Half of a tilting camera head for a toy rover, 50,000 a year, is to hold the camera and carry the head's driven bearing. From the tilt axis (x back, y up) and the joint plane z = 0, the camera has a round board, 32 mm across and 1 mm thick, with its sides cut to 21 mm along z and 1 mm cut off its top, from x = -5.5 to -6.5, a 9 mm lens barrel on the x axis, and a lead in a 4 mm grommet at the back; the other half is screwed on with 2.2 mm screws at (9.5, ±8), where it has round recesses, 4.2 mm across and 1 mm deep, for this half's bosses. The bearing is an 8.2 mm hole in a wall from z = 17.4 to 19.0, beyond which a 2.5 mm thick gear with a 5.2 mm bore, a 1 mm washer and a spring 6.5 mm long are held by a 20 N preload and a 2.2 mm screw with an 8 mm washer under its head, and must slip at 0.027 N m. A foam washer on the head's other side presses the head toward this wall with 2 N.

So that the head needs hardly more room when it tilts, its outside is a ball of 20 mm radius, cut flat at z = 17 beside the bearing wall. It is moulded in black ABS, 1.6 mm thick.

Splitting it on the lens axis lets camera and lead be laid in sideways: half of the lens hole (9.4 mm) and half of the grommet's hole lie on the joint. A 1.2 mm groove holds the board, and a flat in it stops the board turning.

The bearing is moulded on. An 11 mm shoulder runs against the wall, and an 8 mm trunnion passes through and ends at z = 19.4, 0.4 mm beyond it. The gear is therefore clamped against the trunnion and never touches the wall. A 5 mm spigot follows, straight where the gear sits and slightly tapered under the spring, with a pilot hole for the screw that holds the preload. The trunnion is cored from inside to avoid sink.

CAD program (CadQuery, mm):

```python
"""Head left."""

import math
import cadquery as cq

THIN = 1.6  # walls of the small mouldings
DRAFT = 0.6
SEAT_L, LEAD_IN = 2.8, 0.3  # length of a seat without draft, and chamfer at its mouth
PLAY = 0.2  # between mouldings
SMALL_PILOT = 1.75
SMALL_BOSS_R = 2.2
SMALL_BOARD_T = 1
WHEEL_T = 2.5
BALL_R, BALL_FLAT, BALL_FRONT = 20, 17, 16.5
TRUNNION_D, THRUST_D, SPIGOT_D = 8, 11, 5
LEAD_HOLE = 4
CAMERA_X = 5.5
CAMERA_D = 32
LENS_D = 9
KEY = 1  # depth of the flat that clocks the camera's board
BALL_SCREWS = [(9.5, -8), (9.5, 8)]
TILT_FLOOR = BALL_FLAT + 0.4
CLUTCH_Z = TILT_FLOOR + THIN + 0.4
THRUST_WASHER = (5.3, 10, 1)
SPRING_FITTED = 6.5


def lean(height):
    """How far a drafted face leans over a height."""
    return abs(height) * math.tan(math.radians(DRAFT))


def block(x0, x1, y0, y1, z0, z1):
    return cq.Workplane("XY").box(x1 - x0, y1 - y0, z1 - z0, centered=False).translate((x0, y0, z0))


def post(x, y, tip, root, r):
    """A drafted round post, of radius r at its tip."""
    cone = cq.Solid.makeCone(r + lean(tip - root), r, abs(tip - root), cq.Vector(x, y, root), cq.Vector(0, 0, tip - root))
    return cq.Workplane(obj=cone)


def pilot(x, y, mouth, end, d):
    """A drafted hole for a thread-forming screw, d across where the screw grips."""
    return post(x, y, end, mouth + math.copysign(0.5, mouth - end), d / 2 - lean(mouth - end) + lean(min(3, abs(mouth - end))))


def turned(corners, axis="Z"):
    """A solid of revolution: corners are (radius, z) about z, or (x, radius) about x."""
    if axis == "Z":
        return cq.Workplane("XZ").polyline(corners).close().revolve(360, (0, 0, 0), (0, 1, 0))
    return cq.Workplane("XY").polyline(corners).close().revolve(360, (0, 0, 0), (1, 0, 0))


SPRING_Z = CLUTCH_Z + WHEEL_T + THRUST_WASHER[2]
SPIGOT_END = SPRING_Z + SPRING_FITTED


def ball(inset):
    """The camera head's ball, with its two flats and its shallow conical front."""
    front = turned([(inset - BALL_FRONT, 0), (inset - BALL_FRONT + 1.6, BALL_R), (-30, BALL_R), (-30, 0)], "X")
    return (
        cq.Workplane("YZ")
        .sphere(BALL_R - inset)
        .intersect(block(-30, 30, -30, 30, inset - BALL_FLAT, BALL_FLAT - inset))
        .cut(front)
    )


def head_half():
    """Half of the head, with a groove for the camera's board."""
    a, t, r = PLAY / 2 - CAMERA_X, SMALL_BOARD_T + PLAY, CAMERA_D / 2 + 0.1
    groove = turned(
        [
            (a + 1.4, BALL_R),
            (a + 1.15, r - 1.5),
            (a + 0.1, r - 1.5),
            (a, r),
            (a - t, r),
            (a - t - 0.1, r - 1.5),
            (a - t - 1.15, r - 1.5),
            (a - t - 1.4, BALL_R),
        ],
        "X",
    )
    room = (
        ball(THIN)
        .cut(groove)
        .cut(block(a - t - 0.5, a + 0.5, r - KEY - 0.05, r + 1, -8, 8))  # the flat that clocks the board
    )
    # the holes for the lens and for the lead's sleeve, both on the seam
    lens = cq.Workplane("YZ", origin=(-BALL_R / 2, 0, 0)).circle(LENS_D / 2 + PLAY).extrude(-30)
    lead = cq.Workplane("YZ", origin=(BALL_R / 2, 0, 0)).circle(LEAD_HOLE / 2).extrude(30)
    return ball(0).cut(room).cut(lens).cut(lead).intersect(block(-30, 30, -30, 30, 0, 30))


r, tip = SPIGOT_D / 2, SPIGOT_D / 2 - 0.15
half = head_half()
for x, y in BALL_SCREWS:
    half = half.union(post(x, y, -1, BALL_R, SMALL_BOSS_R - 0.2).intersect(ball(THIN / 2)))

# trunnion, thrust shoulder, and spigot for the clutch
base = cq.Workplane("XY", origin=(0, 0, BALL_FLAT - 1))
trunnion = base.circle(TRUNNION_D / 2).extrude(CLUTCH_Z - BALL_FLAT + 1).faces(">Z").chamfer(LEAD_IN)
shoulder = base.circle(THRUST_D / 2).extrude(TILT_FLOOR - 0.03 - BALL_FLAT + 1)
spigot = turned(
    [
        (0, CLUTCH_Z - 1),
        (r, CLUTCH_Z - 1),
        (r, CLUTCH_Z + SEAT_L),
        (tip, SPIGOT_END - LEAD_IN),
        (tip - LEAD_IN, SPIGOT_END),
        (0, SPIGOT_END),
    ]
)
half = half.union(trunnion).union(shoulder).union(spigot)

half = half.cut(post(0, 0, CLUTCH_Z - THIN, BALL_FLAT - 3, TRUNNION_D / 2 - THIN))
half = half.cut(pilot(0, 0, SPIGOT_END, CLUTCH_Z + 0.3, SMALL_PILOT))
for x, y in BALL_SCREWS:
    half = half.cut(pilot(x, y, -1, 11, SMALL_PILOT))

result = half
```
